Springs that float the head of a wafer stage push it back to mid lift with 8.3 N when it is 5 mm off, and a part at each end of the voice coil must cancel most of this, but never all, by drawing the moving magnet's poles outward. The coil's steel can is 63 mm outside and 51 mm inside, with three M3 threads on a 57 mm circle in each end; the poles are steel discs 36 mm across, whose outer faces stand 8.1 mm inside the can's ends at mid lift. The part also closes in a bobbin of 50.9 mm outside and 38 mm inside diameter, and lies against a flat aluminium face on which a 34 mm rubber stop, 5 mm thick, stands at the centre. Two a stage, 300 a year, work in clean air.

Only a magnetic material can draw the poles, so the part is mild steel. A flat ring is enough, and it is laser-cut from 1.9 mm sheet.

Its outside follows the can at 63 mm. The 45 mm bore leaves 5.5 mm free round the rubber stop and a lip of 3 mm inside the can's wall, which keeps the bobbin in. This lip also brings steel closer to the poles than the can's own end does.

Bore and thickness together set the pull. I estimate 6.7 N at 5 mm off centre, to be tested. That leaves the springs 1.6 N in hand; if the rings pulled harder than the springs, the head would run to its stops instead of floating.

Three 3.4 mm holes pass the M3 screws. The ring is tumbled to take off the burrs and nickel plated against rust.

CAD program (CadQuery, mm):

```python
"""End ring."""

import cadquery as cq
from math import cos, radians, sin


def polar(r, angle):
    return r * cos(radians(angle)), r * sin(radians(angle))


def bolt_circle(d, n, start=0):
    return [polar(d / 2, start + 360 * i / n) for i in range(n)]


CLEAR = {3: 3.4, 4: 4.5, 5: 5.5, 6: 6.6}
RING_BORE, RING_T = 45, 1.9  # the end rings draw the poles outward: 6.7 N against the springs' 8.3 N at full lift
CAN_D = 63
CAN_BORE = 51
CAN_HOLES = bolt_circle((CAN_D + CAN_BORE) / 2, 3, 90)

result = (
    cq.Workplane("XY")
    .circle(CAN_D / 2)
    .circle(RING_BORE / 2)
    .extrude(RING_T)
    .cut(cq.Workplane("XY").pushPoints(CAN_HOLES).circle(CLEAR[3] / 2).extrude(RING_T))
)
```
